- Face of a walking robot for children. It also holds the range finder, whose two round cans serve as eyes.
- Datum: middle of the bottom edge, where it rests on the deck; heights go up from there.
- Deck: 3 mm thick, with slots 6.25 mm long and 3.25 mm wide at x = ±9 and ±21. An M3 screw comes up at x = 0 and ends 5.7 mm above the deck.
- Range finder, against the rear face: cans 16 mm across at x = ±13, height 21. M2 screws at x = ±21.5, heights 13 and 29. Four solder joints in a row 7.6 mm long at height 24.2 stand 1.4 mm forward of the board.
- Room: up to 80 mm above the deck.
- Load: the robot's 3.5 N when it is lifted by whatever sticks out on top.
- 5,000 a year, with no budget for moulds.

A flat plate can be a face if its outline does the work. I laser-cut it from 3 mm black acrylic with a round crown, ears 75.5 mm across, a smiling mouth and two ball-tipped antennae that reach 67 mm. The face outline is engraved in the same set-up.

The eye holes are 17 mm, half a millimetre clear all round the cans. A window between them takes the solder joints, so the board lies flat against the plate.

Four tabs enter the deck, and the screw pulls on a nut in a T-slot. That slot is 6.7 mm deep: 1 mm past the screw's tip, with 2.5 mm left below the mouth.

Children will lift the robot by an antenna. The stalks are 3.8 mm wide, and 3.5 N at the tip, 16 mm from the crown, gives 3.5 × 16 / 5.7 mm³ = 10 MPa. That holds for a plain section. Sharp corners at the stalks' outer roots, which a lift puts in tension, would about triple the stress, to 30 MPa, and a child's jerk doubles that to 60 MPa. Acrylic's strength is about 70 MPa, so the margin would be too thin for a part that breaks into sharp pieces. Where the stalks meet the balls, 11 mm from the tip, sharp corners would bring the same lift to 3.5 × 11 / 5.7 × 3 × 2 = 41 MPa. So the outer roots and these four corners are rounded to a radius of 1.2 mm, like the fork between the stalks; the peak, at the roots, is then about 10 × 1.4 × 2 = 28 MPa, 40% of the strength.

The part in build123d (millimetres):

```python
"""Head."""

import math
from build123d import *

T = 3  # cast acrylic sheet
TAB_LEAD = 0.4  # chamfer on the tabs' corners
M2_HOLE = 2.2
TSLOT_W = 3.2
TSLOT_DEPTH = 8.5
NUT_SEAT = 2.7  # from a plate's shoulder to the nut in its T-slot
POCKET_W, POCKET_H = 5.8, 2.6  # takes an ISO 4032 M3 nut
LINE_W, LINE_DEPTH = 0.2, 0.3  # engraved lines
HEAD_R, HEAD_CENTRE = 32.4, 21.5
CHEEK_R, CHEEK_CENTRE = 11, 13.5
NECK_W = 53
HEAD_TAB_W, HEAD_TAB_PITCHES = 6, (18, 42)  # four short slots keep the deck's narrow edge in front of them stiff
HEAD_TSLOT_DEPTH = 6.7
EARS_W, EAR_H, EAR_R, EAR_CENTRE = 75.5, 17, 4, 20.5
EAR_SLOT_W, EAR_SLOT_H, EAR_SLOT_R = 2.8, 10.5, 1.5
BALL_D, BALL_PITCH, BALL_H = 11.2, 19.5, 61.5
STALK_W, STALK_ANGLE, STALK_BLEND = 3.8, 39, 1.2
EYE_H, EYE_PITCH, EYE_HOLE = 21, 26, 17
BRIDGE_H, BRIDGE_RISE = 4.4, 3.2  # the window over the header's solder joints, above the eyes' middle
MOUTH_H, MOUTH_SPAN, MOUTH_RISE, MOUTH_W = 11, 6.2, 1.2, 3.5
FACE_W, FACE_LOW, FACE_HIGH, FACE_LOW_R, FACE_HIGH_R = 56, 6.2, 40, 4.5, 13
SENSOR_SCREWS = (43, 16)
ABOVE = (Align.CENTER, Align.MIN)
BELOW = (Align.CENTER, Align.MAX)
SIDES = (1, -1)  # the robot's left and right


def corners_near(plate, points, reach):
    """The edges through the sheet's thickness that lie near some points."""
    return [e for e in plate.edges().filter_by(Axis.Z) if any(math.dist((e.center().X, e.center().Y), p) < reach for p in points)]


def t_slot(depth=TSLOT_DEPTH):
    """Screw channel and nut pocket, running up from a shoulder at y = 0."""
    with BuildSketch() as slot:
        Rectangle(TSLOT_W, depth, align=ABOVE)
        with Locations((0, NUT_SEAT)):
            Rectangle(POCKET_W, POCKET_H, align=ABOVE)
    return slot.sketch


def tabs(width, pitch):
    """Two tabs below a shoulder at y = 0."""
    with BuildSketch() as pair:
        with GridLocations(pitch, 0, 2, 1):
            Rectangle(width, T, align=BELOW)
        chamfer(pair.vertices().group_by(Axis.Y)[0], TAB_LEAD)
    return pair.sketch


def engraved(outline):
    """The band that the beam takes along the edge of an outline."""
    return offset(outline, LINE_W / 2, mode=Mode.PRIVATE) - offset(outline, -LINE_W / 2, mode=Mode.PRIVATE)


def face_line():
    with BuildSketch() as face:
        with Locations((0, FACE_LOW)):
            Rectangle(FACE_W, FACE_HIGH - FACE_LOW, align=ABOVE)
        fillet(face.vertices().group_by(Axis.Y)[-1], FACE_HIGH_R)
        fillet(face.vertices().group_by(Axis.Y)[0], FACE_LOW_R)
    return face.sketch


lean = math.radians(STALK_ANGLE)
stalk_l = BALL_PITCH / 2 / math.sin(lean)
stalk_root = BALL_H - stalk_l * math.cos(lean)
stalk_middles = [(side * BALL_PITCH / 4, (stalk_root + BALL_H) / 2) for side in SIDES]
with BuildPart() as head:
    with BuildSketch():
        with Locations((0, HEAD_CENTRE)):  # crown
            Circle(HEAD_R)
            Rectangle(2 * HEAD_R, HEAD_R, align=BELOW, mode=Mode.SUBTRACT)
            Rectangle(2 * HEAD_R, HEAD_CENTRE - CHEEK_CENTRE, align=BELOW)
        with Locations((0, CHEEK_CENTRE)):
            with GridLocations(2 * (HEAD_R - CHEEK_R), 0, 2, 1):
                Circle(CHEEK_R)
        Rectangle(NECK_W, CHEEK_CENTRE, align=ABOVE)
        with Locations((0, EAR_CENTRE)):
            RectangleRounded(EARS_W, EAR_H, EAR_R)
        with Locations(*[Location((0, stalk_root), -side * STALK_ANGLE) for side in SIDES]):  # antennae
            Rectangle(STALK_W, stalk_l, align=ABOVE)
        with Locations((0, BALL_H)), GridLocations(BALL_PITCH, 0, 2, 1):
            Circle(BALL_D / 2)
        for pitch in HEAD_TAB_PITCHES:
            add(tabs(HEAD_TAB_W, pitch))
        add(t_slot(HEAD_TSLOT_DEPTH), mode=Mode.SUBTRACT)
    extrude(amount=T)
    fillet(corners_near(head, stalk_middles, stalk_l / 3), STALK_BLEND)  # both ends of each stalk, where sharp corners could crack
    with BuildSketch():  # ear slots
        with Locations((0, EAR_CENTRE)):
            RectangleRounded(2 * (HEAD_R + EAR_SLOT_W), EAR_SLOT_H, EAR_SLOT_R)
            Rectangle(2 * HEAD_R, EAR_H, mode=Mode.SUBTRACT)
    extrude(amount=T, mode=Mode.SUBTRACT)
    with BuildSketch():  # eyes, bridge, sensor screws and mouth
        with Locations((0, EYE_H)):
            with GridLocations(EYE_PITCH, 0, 2, 1):
                Circle(EYE_HOLE / 2)
            with GridLocations(*SENSOR_SCREWS, 2, 2):
                Circle(M2_HOLE / 2)
        with Locations((0, EYE_H + BRIDGE_RISE)):
            Rectangle(EYE_PITCH, BRIDGE_H)
        with BuildLine(mode=Mode.PRIVATE):
            smile = ThreePointArc((-MOUTH_SPAN / 2, MOUTH_H + MOUTH_RISE), (0, MOUTH_H), (MOUTH_SPAN / 2, MOUTH_H + MOUTH_RISE))
        SlotArc(smile, MOUTH_W)
    extrude(amount=T, mode=Mode.SUBTRACT)
    with BuildSketch(Plane.XY.offset(T)):
        add(engraved(face_line()))
    extrude(amount=-LINE_DEPTH, mode=Mode.SUBTRACT)

result = head.part
```
